Water, dilute ammonia and peroxide fly off a 300 wafer at up to 4,000 rpm, and this wall of a cleaner's bowl catches them and leads them down to the floor, at up to 60 C. Measured from the spindle's axis and the PP deck's underside, the deck has a seat 372.4 in diameter and 1 deep, an opening for rinse water that reaches 180 out, and a bay 36 in diameter for the parked nozzle that reaches 183.9 out; the chuck sweeps to 156.5; two pivot shafts of 20 diameter stand 200 out; the PP floor, 5 thick and 361.8 across, has its top 49 down on the axis and falls 2 degrees to the rear; and the drain's block passes under the wall 66.6 down. The wall carries floor and outlets, about 0.8 kg, and 2 L of water if the drain blocks; 40 are needed a year.

A ring this large would be costly to mould or turn for 40 a year. It is a PP strip, 5 thick and π × 367 = 1,153 long, bent hot over a drum and butt welded, so it has a single seam. PP welds to deck and floor and stands the chemicals.

The diameter is set from both sides. Inside it is 362, so the wall stands at 181, just beyond the deck's opening at 180, and rinse water runs down it clear of the chuck. The nozzle's bay reaches 183.9 - 181 = 2.9 over the wall, so some 20 of its top edge lies bare there and only 2.1 of its thickness stays under the deck: the weld must run unbroken round the outside at this place, or water creeps out over the edge. Outside it is 372, which leaves 190 - 186 = 4 to the pivot shafts.

The height is 66: 1 in the deck's seat and 65 below. At the rear, where the floor is lowest, the wall ends 4.7 under it, which leaves a corner to weld from beneath, and 1.6 above the drain's block.

At 5 it is as thick as the floor, so both heat alike in welding. The load of some 27 N is slight for it.

The model, in build123d:

```python
"""Bowl wall. z = 0 is its lower end, 65 under the deck's underside, and z points up; DECK_TOP and BOWL_Z are heights above the bench."""

from build123d import *

REBATE = 1
DECK_TOP = 302
DECK_T = 10
DECK_Z = DECK_TOP - DECK_T
BOWL_D = 362
BOWL_T = 5
BOWL_Z = 227
BOWL_H = DECK_Z + REBATE - BOWL_Z
STANDING = (Align.CENTER, Align.CENTER, Align.MIN)
CUT = Mode.SUBTRACT


def disc(d, z0, z1, at=((0, 0),), mode=Mode.ADD):
    with Locations(*[(x, y, z0) for x, y in at]):
        Cylinder(d / 2, z1 - z0, align=STANDING, mode=mode)


def bore(d, z0, z1, at=((0, 0),)):
    disc(d, z0, z1, at, CUT)


with BuildPart() as shell:
    disc(BOWL_D + 2 * BOWL_T, 0, BOWL_H)
    bore(BOWL_D, 0, BOWL_H)

result = shell.part
```
